- Job: a white band that frames the near edge of a black sheet-metal hood, which covers the electronics in a training mannequin's belly.
- Datum: middle of the hood's top face; x along the hood, y toward its near edge, z up.
- Hood: 176 mm long outside, with its two ends rolled down on an outside radius of 20 mm. The near edge lies at y = 66.
- The hood's top has two 3.4 mm holes at x = ±64, y = 56.5.
- Each end wall has a cable opening with a plastic edge trim. The trim reaches out to y = 46 and up to z = -54.
- Loads: handling only. Indoors, wiped daily.
- 100 a year.

The band has to follow a top face, two rolled corners and two end walls, and carries nothing. Sintered PA12 gives this U-shape in one piece without a mould, which 100 a year would not repay.

The band is 3 mm thick. It rests on the hood's top and has 0.3 mm of play at each end wall, so it slips on over a hood whose bends scatter a little. Its inner corners have the hood's own 20 mm radius.

It is 17 mm wide, flush with the near edge, and so ends at y = 49, 3 mm short of the cable openings' trim. Its legs end 68 mm below the hood's top. Two 3.4 mm holes match those in the hood, for M3 screws.

CAD program (build123d, mm):

```python
"""Enclosure rim. The white band round the hood's near edge. Here the hood's top lies at z = 172, and its near edge at y = -66."""

import math
from build123d import *

LINK_THICK = 4
BEND_RADIUS = 4
BOX_LENGTH = 176
BOX_WIDTH = 130
BOX_TOP = 172
BOX_RADIUS = 18
SHEET = 2
RIM_WIDTH, RIM_THICK, RIM_SCREWS = 17, 3, (-64, 64)
CLEAR = {3: 3.4, 4: 4.5, 5: 5.5, 6: 6.2, 8: 9}
HIGH = (Align.CENTER, Align.CENTER, Align.MAX)


def outline(points):
    """A face through (u, v) points; a third number rounds that corner."""
    face = Face(Wire.make_polygon([p[:2] for p in points]))
    for u, v, *r in points:
        if r:
            face = face.fillet_2d(r[0], [min(face.vertices(), key=lambda c: math.hypot(c.X - u, c.Y - v))])
    return face


def bent(path, thick=LINK_THICK, radius=BEND_RADIUS):
    """The outline of sheet that is bent along a middle line."""
    points, left, right = [Vector(*p) for p in path], [], []
    ways = [(b - a).normalized() for a, b in zip(points, points[1:])]
    for p, a, b in zip(points, [ways[0], *ways], [*ways, ways[-1]]):
        out, turn = Vector(-a.Y - b.Y, a.X + b.X) * (thick / 2 / (1 + a.dot(b))), a.cross(b).Z
        for side, edge in ((1, left), (-1, right)):
            q = p + out * side
            edge.append((q.X, q.Y, radius + thick * (turn * side < 0)) if turn else (q.X, q.Y))
    return left + right[::-1]


def prism(axis, shape, start, end, mode=Mode.ADD):
    """Extrudes an outline or a sketch along x (drawn in y, z), y (drawn in x, z) or z."""
    plane = {"x": Plane.YZ.offset(start), "y": Plane.XZ.offset(-start), "z": Plane.XY.offset(start)}[axis]
    with BuildSketch(plane) as profile:
        add(outline(shape) if isinstance(shape, list) else shape)
    extrude(profile.sketch, end - start, dir=[axis == k for k in "xyz"], mode=mode)


def bore(places, d, depth):
    with Locations(*places):
        Cylinder(d / 2, depth, align=HIGH, mode=Mode.SUBTRACT)


x, z, y = BOX_LENGTH / 2 + 0.3 + RIM_THICK / 2, BOX_TOP + RIM_THICK / 2, -BOX_WIDTH / 2
with BuildPart() as rim:
    prism("y", bent([(-x, 104), (-x, z), (x, z), (x, 104)], RIM_THICK, BOX_RADIUS + SHEET), y - 1, y + RIM_WIDTH - 1)
    bore([(u, y + RIM_WIDTH / 2, z + RIM_THICK) for u in RIM_SCREWS], CLEAR[3], 2 * RIM_THICK)

result = rim.part
```
